A hand-held laser gun is clamped between two half shells at the end of a robot arm. Yours is the front half, above z 0; a colleague has the back. 1,500 a year.

From the centre of the tool face, x points outward. A 38 mm metal stem ends at x 131; from x 109 it has flats at z ±12, with 4.3 mm cross holes at (121, ±10.5). The gun's axes meet at (170, -16): a 30 mm barrel at -45° to x and a 50 mm handle at +71°. Its head is 36 mm thick and fills about x 136 to 188, y 22 to 90, with an optics box round the meeting point.

M4 screws rise from the back half through the cross holes, to z 23, and at (166, -62), (240, 11) and (115, 60), to z 8.

The gun weighs 0.77 kg and must not shift in use. If it jams, the arm can twist the stem with 23 N m.

The shell must follow a stem, a barrel, a handle and a head at odd angles. At this volume a moulding does so in one piece. I choose PA6 with 30% glass for stiffness.

It is a ribbed shell, 32 mm high, with 3 mm walls and two cross ribs. Edge walls and the rib at x 206 are cut to the gun's shape and grip it there; the rib at x 126.5 sits on the stem's flat. The rim starts at z 0.3, so the halves don't meet before the gun is tight.

Nylon creeps under load. Brass inserts for the two stem screws therefore end at z 12, right on the flat, and the screws pull metal against metal. A jam's 23 N m over their 21 mm spacing is 1.1 kN per screw. The other three inserts start at the rim. All screw holes run on to z 29, clear of the tips.

Walls have 0.8° of draft, and pockets have 1.2 mm blends. The head's openings lean 3°, so the mould's halves can shut on each other there without rubbing.

The model, in FreeCAD:

```python
"""Gun holder front."""

import math

import FreeCAD as App
import Part
from FreeCAD import Vector

SHUT_OFF = 3
RIB_BLEND = 1.2


class STEM:
    neck = 38
    shoulder = 109
    flats = 24
    end = 131
    cross = [(121, -10.5), (121, 10.5)]  # flats and cross screws


class HOLDER:
    half = 32
    wall = 3
    draft = 0.8
    split = 0.3
    boss = 10
    ribs = (126.5, 206)
    window = [(134, 20), (190, 20), (190, 100), (134, 100)]
    outline = [(113, -31, 4), (166, -76, 4), (254, 9, 4), (255, 17, 4), (213, 39, 4), (124, 76, 4), (102, 71, 4), (101, 28, -8)]
    screws = [(166, -62), (240, 11), (115, 60)]


class GUN:
    knee = (170, -16)
    barrel_angle = -45
    handle_angle = 71
    head = 36
    collar = 30
    handle_from = 50
    handle = 50
    optics = [(-22, -16), (38, -16), (38, 16), (12, 40), (-34, 40), (-34, 0)]


def slope(degrees):
    return math.tan(math.radians(degrees))


def polar(r, degrees, about=(0, 0)):
    return about[0] + r * math.cos(math.radians(degrees)), about[1] + r * math.sin(math.radians(degrees))


def heading(a, b):
    return math.degrees(math.atan2(b[1] - a[1], b[0] - a[0]))


def tangent_normals(circles):
    """The outward directions of the tangents from each circle to the next."""
    pairs = zip(circles, circles[1:] + circles[:1])
    return [heading(a, b) - math.degrees(math.acos((a[2] - b[2]) / math.dist(a[:2], b[:2]))) for a, b in pairs]


def corners(circles, grow):
    """The points where the tangents meet, once moved outward by grow."""
    normals = tangent_normals(circles)
    points = []
    for k, (x, y, r) in enumerate(circles):
        half_turn = (normals[k] - normals[k - 1]) % 360 / 2
        points.append(polar((r + grow) / math.cos(math.radians(half_turn)), normals[k - 1] + half_turn, (x, y)))
    return points


def outline(circles, grow=0, z=0):
    """Arcs (x, y, radius), anticlockwise, joined by their tangents; a negative radius is hollow."""
    normals = tangent_normals(circles)
    edges = []
    for k, (x, y, r) in enumerate(circles):
        following = circles[(k + 1) % len(circles)]
        a, p = (x, y), r + grow
        b, q = following[:2], following[2] + grow
        come, go = normals[k - 1], normals[k]
        turn = (go - come) % 360 if p > 0 else -((come - go) % 360)
        start, middle, end = [Vector(*polar(p, angle, a), z) for angle in (come, come + turn / 2, go)]
        edges.append(Part.Arc(start, middle, end).toShape())
        edges.append(Part.LineSegment(end, Vector(*polar(q, go, b), z)).toShape())
    return Part.Wire(edges)


def drafted(circles, levels, draft):
    """An outline that has its size at the parting at 0, and narrows away from it."""
    return Part.makeLoft([outline(circles, -z * slope(draft), z) for z in levels], True, True)


def gun_spots(angle, spots):
    place = App.Placement(Vector(*GUN.knee, 0), App.Rotation(Vector(0, 0, 1), angle))
    points = [place.multVec(Vector(x, y, 0)) for x, y in spots]
    return [(point.x, point.y) for point in points]


def along_gun(angle, d, a, b):
    axis = Vector(*polar(1, angle), 0)
    return Part.makeCylinder(d / 2, b - a, Vector(*GUN.knee, 0) + axis * a, axis)


def window_opening(points, high):
    circles = [(x, y, 0) for x, y in points]
    wires = []
    for z in (0, high):
        ring = [Vector(x, y, z) for x, y in corners(circles, (high - z) * slope(SHUT_OFF))]
        wires.append(Part.makePolygon(ring + ring[:1]))
    return Part.makeLoft(wires, True, True)


def insert_hole(spot, mouth, floor):
    """For the insert's 5 mm body."""
    seat = mouth + 8
    return [
        Part.makeCone(5.08 / 2 + slope(0.6) * mouth, 4.92 / 2, seat, Vector(*spot, 0)),
        Part.makeCone(4.5 / 2, 4.5 / 2 - slope(0.6) * (floor - seat), floor - seat, Vector(*spot, seat)),
    ]


def blended(room):
    """The pockets of a moulding, open at z = 0, with a blend wherever floor, walls, ribs and bosses meet. Slivers behind bosses are filled."""
    pockets = []
    for pocket in room.Solids:
        if pocket.Volume <= 100:
            continue
        sharp = []
        for edge in pocket.Edges:
            middle = edge.valueAt((edge.FirstParameter + edge.LastParameter) / 2)
            if abs(middle.z) <= 0.1:
                continue
            faces = [face for face in pocket.Faces if any(edge.isSame(other) for other in face.Edges)]
            normals = [face.normalAt(*face.Surface.parameter(middle)) for face in faces]
            if math.degrees(normals[0].getAngle(normals[-1])) > 10:
                sharp.append(edge)
        pockets.append(pocket.makeFillet(RIB_BLEND, sharp))
    return pockets


def gun_holder_openings():
    """The seats of stem, barrel, handle and head."""
    h, flat, high = HOLDER, STEM.flats / 2, GUN.head / 2
    start = STEM.shoulder - h.wall
    length = STEM.end + 1 - start
    stem = Part.makeCylinder(STEM.neck / 2, length, Vector(start, 0, 0), Vector(1, 0, 0))
    stem = stem.common(Part.makeBox(length, 2 * STEM.neck, 2 * flat, Vector(start, -STEM.neck, -flat)))
    seats = [
        along_gun(GUN.barrel_angle, GUN.collar, 20, 80),
        along_gun(GUN.handle_angle, GUN.handle, GUN.handle_from - 1, 120),
    ]
    for window in (h.window, gun_spots(GUN.barrel_angle, [(1.02 * x, 1.03 * y) for x, y in GUN.optics])):
        seats.append(window_opening(window, high))
    return stem.multiFuse(seats).removeSplitter()


h, flat = HOLDER, STEM.flats / 2

# the inside of the walls, with its outer corners rounded to the wall thickness
inside = [
    (*corner, h.wall) if r > 0 else (x, y, r - h.wall)
    for (x, y, r), corner in zip(h.outline, corners(h.outline, -2 * h.wall))
]
room = drafted(inside, (0, h.half - h.wall), h.draft)
for x in h.ribs:
    rib = [(x, -100, 1), (x, h.window[0][1] - 1 if x > STEM.end else 100, 1)]
    room = room.cut(drafted(rib, (0, h.half), -h.draft))
for spot in STEM.cross + h.screws:
    room = room.cut(Part.makeCone(h.boss / 2, h.boss / 2 + 1, h.half, Vector(*spot, 0)))
pockets = blended(room)

half = drafted(h.outline, (h.split, h.half), h.draft)
half = half.makeChamfer(1.5, [edge for edge in half.Edges if edge.CenterOfMass.z > h.half - 0.01])
for opening in [*pockets, gun_holder_openings()]:
    half = half.cut(opening)
for spot in STEM.cross + h.screws:
    for hole in insert_hole(spot, flat if spot in STEM.cross else h.split, h.half - h.wall):
        half = half.cut(hole)

result = half.removeSplitter()
Part.show(result)
```
